Design the bright star decoration for the flat outward side of a spur's dark steel shank. Take the wheel's axle as origin, with x toward the boot and z up.

Shank outline, all tangent:
- a tip of 6 mm radius round the origin, from 139° anticlockwise to 322°;
- above, an arc of 30 mm radius through 72°, then a straight line falling at 23°;
- below, an arc of 16 mm radius through 92°, then a straight line falling at 40°.

The edges are rounded 0.5 mm, and the flat ends at x = 49.6 mm. The axle pin passes through a 5 mm hole in the steel; its 4.9 mm shank and 8.5 mm head go on last, over the decoration.

It must not lift or snag outdoors, and must stay bright when the steel is chemically darkened. Yearly need: 3,000, in equal numbers of left and right.

A plate with star-shaped windows lets the dark shank supply the contrast. It is nickel silver, which the darkening leaves bright, laser cut from 0.61 mm sheet and soldered flat. Turned over, the same blank fits the other hand.

The outline stays at least about 0.5 mm inside the shank's, with a 5.5 mm tip radius, so solder backs the plate to its rim and no edge hangs over the rounding. It stops at x = 49.5 mm, just before the flat ends.

Three stars of 3.3, 3.9 and 4.9 mm radius grow toward the boot as the shank deepens. A 0.25 mm slit joins each to the top edge, and the beam reaches the star through it.

The pin hole is 5.2 mm, clear of the 4.9 mm pin. A peg through it and the steel's hole places the plate for soldering, and the pin's head later holds the tip down as well.

CAD program (CadQuery, mm):

```python
"""Shank overlay. A flat plate just inside the shank's outline, with three stars.

The wheel's axle is at PIVOT, not at the origin; x runs toward the boot, and the program's y is the brief's z.
"""

import math

import cadquery as cq

EDGE_R = 0.5
PIVOT = (-55, 21)
TIP_R, TIP_FROM, TIP_SWEEP = 6, 139, 183
BACK = (30, 72)
NEAR_HOLE = 5
OVERLAY_T = 0.61  # stock sheet
STAR_WAIST = 0.41
HAIRLINE_W = 0.25
PLATE_TIP_R, PLATE_BACK, PLATE_THROAT = TIP_R - EDGE_R, (BACK[0] - EDGE_R, BACK[1]), (17.5, 93)
PLATE_END = -5.5
PLATE_HOLE = NEAR_HOLE + 0.2  # a peg through it and the shank's 5 mm hole places the plate for soldering
SHANK_STARS = [(-49.5, 25.5, 3.3, 122), (-32.1, 28.1, 3.9, 78), (-15.7, 21, 4.9, 52)]  # x, z, radius, way of the slit


def polar(center, radius, angle):
    """The point at a radius and an angle in degrees about a centre."""
    a = math.radians(angle)
    return center[0] + radius * math.cos(a), center[1] + radius * math.sin(a)


def arc_points(center, radius, start, sweep):
    """Start, middle and end of an arc."""
    return [polar(center, radius, start + sweep * t) for t in (0, 0.5, 1)]


def neck_arcs(tip_r, back, throat):
    """The shank's round tip, its arched back and its throat."""
    tip_to = TIP_FROM + TIP_SWEEP
    tip = arc_points(PIVOT, tip_r, TIP_FROM, TIP_SWEEP)
    upper = arc_points(polar(PIVOT, tip_r - back[0], TIP_FROM), back[0], TIP_FROM, -back[1])
    lower = arc_points(polar(PIVOT, tip_r + throat[0], tip_to), throat[0], tip_to - 180, -throat[1])
    return tip, upper, lower


def run_out(point, way):
    """Where a straight line from the point meets the plate's end."""
    return PLATE_END, point[1] + (PLATE_END - point[0]) * math.tan(math.radians(way))


def star(radius, slit_w):
    """A five-pointed star, with a slit that runs out of the point on +x."""
    points = [polar((0, 0), radius * (STAR_WAIST if k % 2 else 1), 36 * k) for k in range(10)]
    slit = cq.Workplane("XY").box(3 * radius, slit_w, OVERLAY_T, centered=(False, True, False))
    return cq.Workplane("XY").polyline(points).close().extrude(OVERLAY_T).union(slit)


tip, upper, lower = neck_arcs(PLATE_TIP_R, PLATE_BACK, PLATE_THROAT)
upper_way = TIP_FROM - PLATE_BACK[1] - 90
lower_way = TIP_FROM + TIP_SWEEP - 180 - PLATE_THROAT[1] - 90

plate = (
    cq.Workplane("XY")
    .moveTo(*upper[2])
    .threePointArc(upper[1], upper[0])
    .threePointArc(tip[1], tip[2])
    .threePointArc(lower[1], lower[2])
    .lineTo(*run_out(lower[2], lower_way))
    .lineTo(*run_out(upper[2], upper_way))
    .close()
    .extrude(OVERLAY_T)
)
for x, z, radius, way in SHANK_STARS:
    plate = plate.cut(star(radius, HAIRLINE_W).rotate((0, 0, 0), (0, 0, 1), way).translate((x, z, 0)))
plate = plate.cut(cq.Workplane("XY").center(*PIVOT).circle(PLATE_HOLE / 2).extrude(OVERLAY_T))

result = plate
```
